Between a valve body (30 × 55 mm end face) and a lever bracket 11 mm in front of it, this cover stops the spool, whose shoulder is flat out to 15.1 mm diameter and hits with up to 700 N, while a 13.8 mm bush passes through. Measured from the body's face and the spool's axis, it carries a ball-guide ring of 23.06 mm diameter from 1.5 to 12.5 mm, and two vertical springs of 5.8 mm diameter 5.5 mm out, whose outer ends rest 21 mm above and below the axis; the lower rests on an M8 × 0.75 screw, 6 mm long with its 9.2 × 1.2 mm head. M4 screws hold it to the body on a 20 × 45 mm rectangle, others hold the bracket on a 22.5 mm square, and it must press O-rings round the bore (22.4 mm recess) and 10.5 mm aside, 11 mm below (6.2 mm); 4,000 a year.

Everything here is reached from three sides, so the cover is milled from 6061 flat bar and anodised.

The ring's pocket, 23 mm H7 and 9.5 mm deep, opens toward the bracket. The face on the body then stays whole round a 14 mm hole, to press the O-ring and stop the spool. The shoulder bears between 14 and 15.1 mm: 700 N on 25 mm² is 28 MPa. The floor there is only 1.5 mm thick, but the ring backs it from 15 mm diameter outward.

One 7.2 mm hole, drilled from underneath across the axis, takes both springs. The upper one seats in the drill's point, 21 mm up. The mouth is tapped M8 × 0.75 and counterbored 9.4 mm for the screw's head, which leaves 0.8 mm of wall on each side and fixes the lower spring's length.

The body screws sink into 4.5 mm deep counterbores, clear of the bracket.

CAD program (CadQuery, mm):

```python
"""Front cover. The face on the body is x = 0. It presses both O-rings, and stops the spool."""

from math import radians, tan
import cadquery as cq

DRILL_POINT = 140  # of all blind holes
M4 = 4
M4_DRILL = 3.3
M4_CLEAR = 4.5
FRONT_SCREWS, BRACKET_SCREWS = (20, 45), (22.5, 22.5)
FRONT_L, FRONT_W, FRONT_H, FRONT_R = 11, 29, 54, 2
FRONT_CBORE, FRONT_CBORE_DEPTH = 8, 4.5
POCKET_D, POCKET_DEPTH, FRONT_HOLE = 23, 9.5, 14  # for the ball holder, open toward the bracket
FRONT_THREAD, FRONT_DRILL = 8, 9.1
DETENT_HOLE = 7.2
DETENT_THREAD = 8
DETENT_CBORE = 9.4  # the screw's head seats in it, and so sets the lower spring's length
M8 = 8
DETENT_SCREW_L = 6
DETENT_HEAD_H = 1.2
SPRING_D = 5.8
SPRING_END = FRONT_H / 2 - DETENT_SCREW_L
DETENT_DRILL = FRONT_H / 2 + SPRING_END - (DETENT_HOLE - SPRING_D) / 2 / tan(radians(DRILL_POINT / 2))  # the upper spring sits in the drill's point


def drilled(d, depth):
    """A blind hole with the drill's point, from z = 0 downward."""
    return (
        cq.Workplane("XZ")
        .polyline([(0, 0), (0, -depth - d / 2 / tan(radians(DRILL_POINT / 2))), (d / 2, -depth), (d / 2, 0)])
        .close()
        .revolve(360, (0, 0, 0), (0, 1, 0))
    )


def tapped(d, thread, drill, depth):
    """A blind tapped hole, from z = 0 downward."""
    return drilled(drill, depth).union(cq.Workplane("XY").circle(d / 2).extrude(-thread))


bracket_hole = tapped(M4, FRONT_THREAD, M4_DRILL, FRONT_DRILL).val()
detent_hole = tapped(M8, DETENT_THREAD, DETENT_HOLE, DETENT_DRILL).val()

cover = (
    cq.Workplane("YZ")
    .rect(FRONT_W, FRONT_H)
    .extrude(-FRONT_L)
    .edges("|X")
    .fillet(FRONT_R)
    .faces("<X")
    .workplane()
    .cboreHole(FRONT_HOLE, POCKET_D, POCKET_DEPTH)
    .rarray(*FRONT_SCREWS, 2, 2)
    .cboreHole(M4_CLEAR, FRONT_CBORE, FRONT_CBORE_DEPTH)
    .rarray(*BRACKET_SCREWS, 2, 2)
    .cutEach(lambda loc: bracket_hole.moved(loc), True)
)
cover = (
    cover.faces("<Z")
    .workplane(centerOption="CenterOfMass")
    .pushPoints([(0, 0)])
    .cutEach(lambda loc: detent_hole.moved(loc), True)
    .pushPoints([(0, 0)])
    .hole(DETENT_CBORE, DETENT_HEAD_H)
)

result = cover
```
